- Rear hinge for two parallel levers that carry a chain drive above a carriage's plate.
- Datum: the plate's top face, at the hinge's centre; x runs along the hinge pin.
- Pin: 12 mm diameter, 40 mm above the plate. The levers' inner faces are 62 mm apart.
- Two bronze bushes carry the pin: 18 mm outside, 9 mm long behind a flange 24 mm in diameter and 3 mm thick. The flanges face the levers.
- Plate: M5 threads at x ±12 mm and at 9 mm before and behind the centre. Two 6 mm dowels at x ±22.5 mm stand 6 mm proud.
- Worst load, from the chain outside the left lever: about 1,700 N down at the left bush, 900 N up at the right one, 560 N forward or back, and 34 N·m of twist about the upright axis.
- Wet and gritty surroundings; 100 a year.

The chain pulls from one side, so the block has to resist tipping and twisting as well as weight. Two ears as far apart as the levers allow do this best. The block is 55.6 mm wide; with two 3 mm flanges that makes 61.6 mm, leaving 0.4 mm of play between the levers.

It is milled from 6061-T6 and anodised. Both bush seats are cut in one set-up, so that they line up. The ears are 10 mm thick for the 9 mm bushes, and their round tops leave 6 mm of wall.

The 8 mm base holds four M5 screws between the ears. With the right ear pulled up, it bends at roughly 45 MPa beside a screw. The dowels take the twist and the pull forward or back: 34 N·m / 45 mm is about 750 N each, and half of 560 N brings the left one to about 1,030 N. On 6 mm x 6 mm of aluminium that is 29 MPa, which is light. They enter the solid metal under the ears, one in a round hole and one in a slot, so small errors in their spacing do not jam the block.

The part in FreeCAD (millimetres):

```python
"""Hinge block."""

import FreeCAD as App
import Part
from FreeCAD import Vector

CLEAR = {3: 3.4, 4: 4.5, 5: 5.5, 6: 6.6, 8: 9.0}  # clearance holes
LEAD = 0.5
FIT = 0.02
TRACK_H = 40
GUIDE_H = 24
PLATE_T = 15
PLATE_Z = TRACK_H + GUIDE_H
DECK = PLATE_Z + PLATE_T
DOWEL_D = 6
DOWEL_X = 22.5
DOWEL_DEEP, DOWEL_DRILL, DOWEL_SLOT = 7, (5.8, 8), 7  # the block has a reamed hole for one and a slot for the other
HINGE = (180, 119)
BUSH_OD = 18
HINGE_W, HINGE_L, HINGE_BASE, HINGE_EAR, HINGE_HOLES = 55.6, 30, 8, 10, ((-12, 0), (0, -9), (12, 0), (0, 9))


def rod(diameter, start, end, origin=Vector(0, 0, 0), axis=Vector(0, 0, 1)):
    """A round bar along an axis."""
    return Part.makeCylinder(diameter / 2, end - start, origin + axis * start, axis)


def mouths(piece, diameter):
    """The round edges of that diameter."""
    return [e for e in piece.Edges if isinstance(e.Curve, Part.Circle) and abs(2 * e.Curve.Radius - diameter) < 0.001]


def ear(width, height):
    """A round-topped ear seen along x, standing on z = 0, its hole at that height."""
    r = width / 2
    a, b = Vector(0, -r, 0), Vector(0, r, 0)
    c, d = Vector(0, r, height), Vector(0, -r, height)
    return Part.Face(Part.Wire([
        Part.LineSegment(a, b).toShape(),
        Part.LineSegment(b, c).toShape(),
        Part.Arc(c, Vector(0, 0, height + r), d).toShape(),
        Part.LineSegment(d, a).toShape(),
    ]))


def dowel_slot():
    r = (DOWEL_D + FIT) / 2
    half = DOWEL_SLOT / 2
    left, right = DOWEL_X - half + r, DOWEL_X + half - r
    a, b = Vector(left, -r, 0), Vector(right, -r, 0)
    c, d = Vector(right, r, 0), Vector(left, r, 0)
    return Part.Face(Part.Wire([
        Part.LineSegment(a, b).toShape(),
        Part.Arc(b, Vector(DOWEL_X + half, 0, 0), c).toShape(),
        Part.LineSegment(c, d).toShape(),
        Part.Arc(d, Vector(DOWEL_X - half, 0, 0), a).toShape(),
    ]))


height = HINGE[1] - DECK
block = ear(HINGE_L, height).translated(Vector(-HINGE_W / 2, 0, 0)).extrude(Vector(HINGE_W, 0, 0))
gap = HINGE_W - 2 * HINGE_EAR
block = block.cut(Part.makeBox(gap, HINGE_L, 2 * height, Vector(-gap / 2, -HINGE_L / 2, HINGE_BASE)))
block = block.cut(rod(BUSH_OD, -HINGE_W, HINGE_W, Vector(0, 0, height), Vector(1, 0, 0)))
block = block.makeChamfer(LEAD, [e for e in mouths(block, BUSH_OD) if abs(e.Curve.Center.x) > HINGE_W / 2 - LEAD])
for x, y in HINGE_HOLES:
    block = block.cut(rod(CLEAR[5], -1, HINGE_BASE + 1, Vector(x, y, 0)))
block = block.cut(rod(DOWEL_D + FIT, 0, DOWEL_DEEP, Vector(-DOWEL_X, 0, 0)))
block = block.cut(rod(DOWEL_DRILL[0], 0, DOWEL_DRILL[1], Vector(-DOWEL_X, 0, 0)))
block = block.cut(dowel_slot().extrude(Vector(0, 0, DOWEL_DEEP)))

result = block
Part.show(result)
```
